This upright side plate carries one driven wheel's axle and its gearmotor. Datum: axle centre; positions are given toward the gearmotor, then up.

- Bearing housing on the inner face: 48 mm pilot, close fit, four M6 screws on a 62 mm circle in a square.
- Gearmotor on the inner face: centre at 85, 31; 40 mm pilot; four M8 on a 104 mm circle in a square. It must shift 1 mm nearer and 4 mm farther, horizontally, to tension a chain.
- Chain guard on the outer face: two M5 screws at −6.3, 46.6 and 21.9, 56.9.
- Welded under a plate at 81.5 up, which has slots 24.5 x 6.5 mm at ±50.
- Welded to its faces: outside, a 3 mm upright brace at −90, from the upper plate down to the axle's height; inside, the lug of the screw that pushes the gearmotor, at 6 to 14, 40 to 64.
- Wheel load 263 N, acting 74 mm outboard of the inner face; chain pull 502 N.
- Room: 140 mm each way; floor 62.5 mm below. The plate moves with the wheel, 10 mm up and down.
- 240 a year.

The wheel's overhang bends the plate sideways: 263 N x 71 mm to mid-thickness is 18.7 N m. Across the openings about 126 mm of width remains at the narrowest level, and at 6 mm thickness that gives 25 MPa. S235 is ample, and it welds to the plate above.

The outline is laser cut and tumbled. It reaches 137 mm toward the gearmotor, 98 mm the other way and 40 mm below the axle, so it stays 22.5 mm above the floor, or 12.5 mm with the wheel down. Two tabs locate it in the upper plate.

The gearmotor's pilot and screws run in horizontal slots with 5 mm of travel. Only the housing's seat needs precision, because it places the axle. So the 48 mm bore is machined to H7, with a lead-in on the housing's side, and the M6 clearance holes are drilled in the same set-up. A 32 x 56 mm window lies on the side away from the gearmotor.

CAD program (build123d, mm):

```python
"""Cradle cheek. Carries one axle, at its origin, and one gearmotor, in slots that tension the chain.

The gearmotor lies toward -x, so x has the opposite sign to the brief's positions; y is up, and the inner face is at z = 0.
"""

import math
from build123d import *

WHEEL_D = 125
AXLE_Z = WHEEL_D / 2
CRADLE_T = 6
CRADLE_Z = 144
CHEEK_FRONT, CHEEK_BACK, CHEEK_LOW, CHEEK_TOE, CHEEK_HEEL = 137, 98, 40, 22, 5
CHEEK_WINDOW, CHEEK_WINDOW_AT = (32, 56), (64, 40)
TAB_Y = 50
TAB_L = 24
TAB_H = 4
CHAIN_PITCH = 9.525
CHAIN_LINKS = 34
TEETH = 15
CENTRES, CHAIN_RISE = (CHAIN_LINKS - TEETH) / 2 * CHAIN_PITCH, 20  # axle to gearmotor, and the slope of that line
MOTOR_Y, MOTOR_UP = -CENTRES * math.cos(math.radians(CHAIN_RISE)), CENTRES * math.sin(math.radians(CHAIN_RISE))
GUARD_W = 64
GUARD_FOOT_AT = 25
GUARD_SCREW_PITCH = 30
GUARD_SCREW_OUT = 14
GEARHEAD_CIRCLE = 104
GEARHEAD_PILOT = 40
SLACKEN, TENSION = 1, 4  # the gearmotor's slots take up 2.3% of the chain
HOUSING_CIRCLE = 62
PILOT_D = 48
FREE = {3: 3.4, 4: 4.5, 5: 5.5, 6: 6.6, 8: 9}  # clearance holes
LEAD = 0.5  # lead-in chamfers


def grid(width, length, x=0, y=0):
    return [(x + i * width / 2, y + j * length / 2) for j in (-1, 1) for i in (-1, 1)]


def pair(apart, x=0, y=0):
    return [(x - apart / 2, y), (x + apart / 2, y)]


HOUSING_SCREWS = grid(HOUSING_CIRCLE / math.sqrt(2), HOUSING_CIRCLE / math.sqrt(2))
GEARHEAD_SCREWS = grid(GEARHEAD_CIRCLE / math.sqrt(2), GEARHEAD_CIRCLE / math.sqrt(2))
GUARD_SCREWS = pair(GUARD_SCREW_PITCH, GUARD_FOOT_AT, -GUARD_W / 2 - GUARD_SCREW_OUT)  # x along the chain, toward the motor
CHAIN_TURN = 180 - CHAIN_RISE
GUARD_TAPS = [tuple(Vector(at).rotate(Axis.Z, CHAIN_TURN))[:2] for at in GUARD_SCREWS]

top = CRADLE_Z - AXLE_Z
with BuildPart() as cheek:
    with BuildSketch() as outline:
        Polygon((-CHEEK_FRONT, top), (-CHEEK_FRONT, -CHEEK_TOE), (-CHEEK_LOW, -CHEEK_LOW), (CHEEK_LOW, -CHEEK_LOW), (CHEEK_BACK, -CHEEK_HEEL), (CHEEK_BACK, top), align=None)
        fillet(outline.vertices().sort_by(Axis.Y)[:3], 15)
        with Locations(*pair(2 * TAB_Y, y=top)):
            Rectangle(TAB_L, 2 * TAB_H)
        with Locations(CHEEK_WINDOW_AT):
            RectangleRounded(*CHEEK_WINDOW, 10, mode=Mode.SUBTRACT)
        with Locations((MOTOR_Y + (SLACKEN - TENSION) / 2, MOTOR_UP)):
            SlotCenterToCenter(SLACKEN + TENSION, GEARHEAD_PILOT + 1, mode=Mode.SUBTRACT)
            with Locations(*GEARHEAD_SCREWS):
                SlotCenterToCenter(SLACKEN + TENSION, FREE[8], mode=Mode.SUBTRACT)
    extrude(amount=CRADLE_T)
    with Locations(Plane.XY.rotated((180, 0, 0))):
        CounterSinkHole(PILOT_D / 2, PILOT_D / 2 + LEAD, counter_sink_angle=90)  # H7, with a lead-in on the housing's side
    with Locations(*HOUSING_SCREWS):
        Hole(FREE[6] / 2)
    with Locations(*GUARD_TAPS):
        Hole(5 / 2)

result = cheek.part
```
